Heavy loads hang from a crane's boom on the user's own chain, and this part holds the chain at any link. The chain is EN 818-2, 6 mm wire and 18 mm pitch, with links about 22 mm wide.

It is welded under a 60 mm square boom that slides inside a larger tube. That tube's lower wall lies 1 to 5 mm below the boom's underside. When the boom is pushed in, your part must meet this wall and stop it.

A 5 mm hoist rope hangs in the boom's centre plane and can slant back past your part, so stay left of it, as seen from the boom's tip looking back. Up to 135 mm of length is free along the boom.

The rated load is 8.9 kN straight down, with the boom anywhere from 60 degrees up to 60 down. It must not yield at 125 percent. Galvanized, outdoors, 1,000 a year.

A keyhole holds a chain without any loose parts. The chain goes through the 24 mm hole, then drops into an 8 mm slot that takes a link edge-on, while the next link lies across and can't follow.

The gap between alternate links is only 18 - 2 x 6 = 6 mm. The plate is 8 mm S355 for strength, so a 25 mm wide channel is milled along the slot, down to 5.5 mm. The crosswise link lies in it.

Below the slot 18 mm of plate remain. Tearing out would shear two such sections: 8,900 / (2 x 18 x 5.5) = 45 MPa.

The plate stands on edge along the boom, so the load stays close to its plane at every boom angle. The top edge is 130 mm long for the weld. Its ends are square for the first 5 mm, which gives the outer tube's wall a flat face to stop against. Below that the outline tapers to a nose of 30 mm radius. It is laser cut, then milled.

The model, in CadQuery:

```python
"""Chain plate.

x runs forward along the boom from the plate's rear end, y up from the boom's underside,
and z to the left from the plate's right face, which stands 5 mm left of the boom's centre plane.
Left and right are as seen from the boom's tip looking back.
"""

import math
import cadquery as cq

PLATE_T = 8
CHAIN_PLATE_L = 130
KEY_X, KEY_Y, KEY_D, KEY_W, KEY_L, NOSE_Y, NOSE_R = 75, 22, 24, 8, 24, 38, 30  # keyhole for EN 818-2 chain 6 x 18
KEY_WEB, WEB_W = 5.5, 25  # the slot's flanks pass between alternate links, which stand 6 apart


def touch(point, centre, r, side):
    """Where the tangent from point meets the round of radius r."""
    dx, dy = point[0] - centre[0], point[1] - centre[1]
    angle = math.atan2(dy, dx) + side * math.acos(r / math.hypot(dx, dy))
    return centre[0] + r * math.cos(angle), centre[1] + r * math.sin(angle)


a, b, nose = (0, -5), (CHAIN_PLATE_L, -5), (KEY_X, -NOSE_Y)

plate = (
    cq.Workplane("XY")
    .moveTo(*touch(b, nose, NOSE_R, -1))
    .lineTo(*b)
    .lineTo(CHAIN_PLATE_L, 0)
    .lineTo(0, 0)
    .lineTo(*a)
    .lineTo(*touch(a, nose, NOSE_R, 1))
    .threePointArc((KEY_X, -NOSE_Y - NOSE_R), touch(b, nose, NOSE_R, -1))
    .close()
    .extrude(PLATE_T)
)

keyhole = (
    cq.Workplane("XY")
    .center(KEY_X, -KEY_Y)
    .circle(KEY_D / 2)
    .extrude(PLATE_T)
    .union(
        cq.Workplane("XY")
        .center(KEY_X, -KEY_Y - KEY_L / 2)
        .slot2D(KEY_L + KEY_W, KEY_W, 90)
        .extrude(PLATE_T)
    )
)

# channel for the link that lies across the slot
channel = (
    cq.Workplane("XY", origin=(KEY_X, -NOSE_Y - NOSE_R, KEY_WEB))
    .slot2D(2 * (NOSE_Y + NOSE_R - KEY_Y) + WEB_W, WEB_W, 90)
    .extrude(PLATE_T)
)

result = plate.cut(keyhole).cut(channel)
```
